Needed at 4,800 a year, this piece joins a rubber mount inside a mixer's housing to one corner of the tray above. The tray's underside lies 40 mm above the mount's steel plate, which is 29.4 mm across with an M8 stud standing up 20 mm; an M5 screw comes down through the tray and reaches 10 mm below its underside, on the same axis. Between 11.5 and 13 mm above the mount the piece passes through a fixed 35 mm hole in the deck while it runs round a circle of 1.8 mm radius, and it carries about 70 N upright and 32 N sideways at up to 2,500 rpm.

The piece orbits inside a fixed hole, and everything on the tray side adds to the pull on the crank. Both call for a slim, light column. Turned aluminium 6061-T6, 19 mm across and 40 mm long, leaves (35 - 19) / 2 - 1.8 = 6.2 mm to the deck at the closest point of the orbit. It still has 5.5 mm of wall round the M8 thread.

The lower thread is 22 mm deep for the 20 mm stud, so the end face seats before the stud bottoms. The upper M5 thread is 12 mm deep for 10 mm of screw. The core holes, 25 and 18 mm deep, run into each other, which leaves 6 mm between the threads.

The outside stays plain and round. A strap wrench holds it while the tray screw is tightened, so that the rubber below is not twisted.

The part in OpenSCAD (millimetres):

```openscad
// Support top.

$fn = 96;

BASE_T = 12;
FOOT_H = 9;
BASE_TOP = FOOT_H + BASE_T;
SUPPORT_TAP = [12, 18];
MOUNT_TAP = [22, 25];
TRAY_Z = 136;
SUPPORT_D = 19;
PILLAR_L = 45;
MOUNT_H = 30;
MOUNT_Z = BASE_TOP + PILLAR_L;
SUPPORT_L = TRAY_Z - MOUNT_Z - MOUNT_H;
eps = 0.01;

// A blind thread from z = 0 downward, with its core hole and the drill's point.
module tapped(d, core, thread, deep) {
    rotate_extrude()
        polygon([
            [0, eps],
            [0, -deep - 0.3 * core],
            [core / 2, -deep],
            [core / 2, -thread],
            [d / 2, -thread],
            [d / 2, eps]
        ]);
}

difference() {
    cylinder(d = SUPPORT_D, h = SUPPORT_L);
    rotate([180, 0, 0])
        tapped(8, 6.8, MOUNT_TAP[0], MOUNT_TAP[1]);
    translate([0, 0, SUPPORT_L])
        tapped(5, 4.2, SUPPORT_TAP[0], SUPPORT_TAP[1]);
}
```
